- A sliding stem that lets a small robot's castor spring up and down.
- Datum: the castor's mounting face, upward positive, at rest.
- The castor screws in from below with an M10 stem 25 mm long. Its wheel trails 30 mm to the side.
- The stem slides in a plastic sleeve of 20 mm bore and 28 mm outside, which reaches from 15.8 to 65.8 mm.
- A coil spring round the sleeve, 29 mm inside and 36 mm outside, presses the stem down from a shelf at 55 mm. It needs a fitted length of 47.2 mm.
- Travel: 8 mm up and 2 mm down, each ending on the sleeve. An M8 screw with a 24 mm washer ends the downward travel.
- Worst load: 420 N at the wheel.
- 400 a year; dry floors with dust.

The shape is a pin with a collar, turned from 6061-T6 bar in two set-ups. 

The collar does two jobs. At 41 mm it seats the whole 36 mm spring. Its 7.8 mm height gives the spring its fitted length and leaves 8 mm below the sleeve, so it is also the upward stop.

The shank is 19.85 mm, 0.15 mm under the bore. The total length is 67.8 mm: the top stands 2 mm above the sleeve, and the washer there ends the downward travel.

An M10 thread, 28 mm deep, takes the castor's full stem; an M8 thread, 18 mm deep, takes the top screw. Nearly 22 mm stays solid between them. The trailing wheel bends the shank with 420 × 0.03 = 12.6 N m, about 18 MPa where the M10 bore hollows it.

The model, in CadQuery:

```python
"""Castor plunger."""

import cadquery as cq

PLATE = 4.76
SHELF_Z = 155
SLEEVE_BORE = 20
SLEEVE_LENGTH = 50
SLEEVE_FLANGE = 6
PLUNGER_Z, PLUNGER_COLLAR_D, CASTOR_BUMP, CASTOR_DROOP = 100, 41, 8, 2
SLEEVE_TOP = SHELF_Z + PLATE + SLEEVE_FLANGE
PLUNGER_COLLAR = SLEEVE_TOP - SLEEVE_LENGTH - CASTOR_BUMP - PLUNGER_Z
PLUNGER_LENGTH = SLEEVE_TOP + CASTOR_DROOP - PLUNGER_Z
PIN_THREAD, STEM_THREAD = 18, 28


def turned(points):
    """Revolves a half section of (radius, z) corners about z."""
    return cq.Workplane("XZ").polyline(points).close().revolve(360, (0, 0, 0), (0, 1, 0))


def collared_pin(collar_d, collar, shank_d, length, foot_thread, foot_depth, top_depth):
    r = shank_d / 2
    return (
        turned([(0, 0), (collar_d / 2 - 0.5, 0), (collar_d / 2, 0.5), (collar_d / 2, collar), (r, collar), (r, length - 1), (r - 1, length), (0, length)])
        .faces("<Z").workplane(origin=(0, 0, 0)).hole(foot_thread, foot_depth)
        .faces(">Z").workplane(origin=(0, 0, length)).hole(8, top_depth)
    )


plunger = collared_pin(PLUNGER_COLLAR_D, PLUNGER_COLLAR, SLEEVE_BORE - 0.15, PLUNGER_LENGTH, 10, STEM_THREAD, PIN_THREAD)

result = plunger
```
